- Cross-piece between two parallel legs of a quadcopter's landing gear; it keeps them apart and square.
- Legs: round tubes, 22 mm outside, with axes 150 mm apart. This part stands at right angles to both.
- Fixing at each end: one M4 screw through the leg, on this part's axis. Its thread is in a bought bond-in insert, 10 mm long, for a bore of 16. The insert's face must meet the leg.
- Load: in a 1 m/s drop each leg carries about 1.8 kN along its length. Bracing it takes a few per cent of that, some 50 N, push or pull.
- It must not turn or rock on the legs, and may be grabbed by hand.
- Mud, rain and stones.
- 600 a year, as light as is practical.

Fifty newtons asks almost nothing of a tube, so fit and handling decide the size. The insert sets the bore at 16 mm. A 1 mm wall makes it 18 mm outside and 53 mm² in section, which the load strains at 1 MPa, and the piece weighs about 20 g. In 7075 such a thin wall resists dents from stones and hands.

It is sawn to 135 mm, and both ends are coped to the legs' 11 mm radius. The saddles' deepest points are 128 mm apart, exactly the gap between the legs, so the insert's face sits there against the tube. When the screw pulls up, each saddle wraps the leg and keeps the rung from rocking or turning. No weld is needed, which would soften 7075.

The cope stops short of the full width: the ends are cut flat where the saddle would run out to a sharp horn.

The model, in CadQuery:

```python
"""Rung."""

import cadquery as cq

SIDES = (1, -1)
LEG_Y = 75
LEG_D = 22
RUNG_D = 18
RUNG_WALL = 1
RUNG_END = 7.5


tube = (
    cq.Workplane("YZ")
    .circle(RUNG_D / 2)
    .circle(RUNG_D / 2 - RUNG_WALL)
    .extrude(LEG_Y - RUNG_END, both=True)
)

legs = (
    cq.Workplane("XY")
    .pushPoints([(s * LEG_Y, 0) for s in SIDES])
    .circle(LEG_D / 2)
    .extrude(RUNG_D, both=True)
)

result = tube.cut(legs)
```
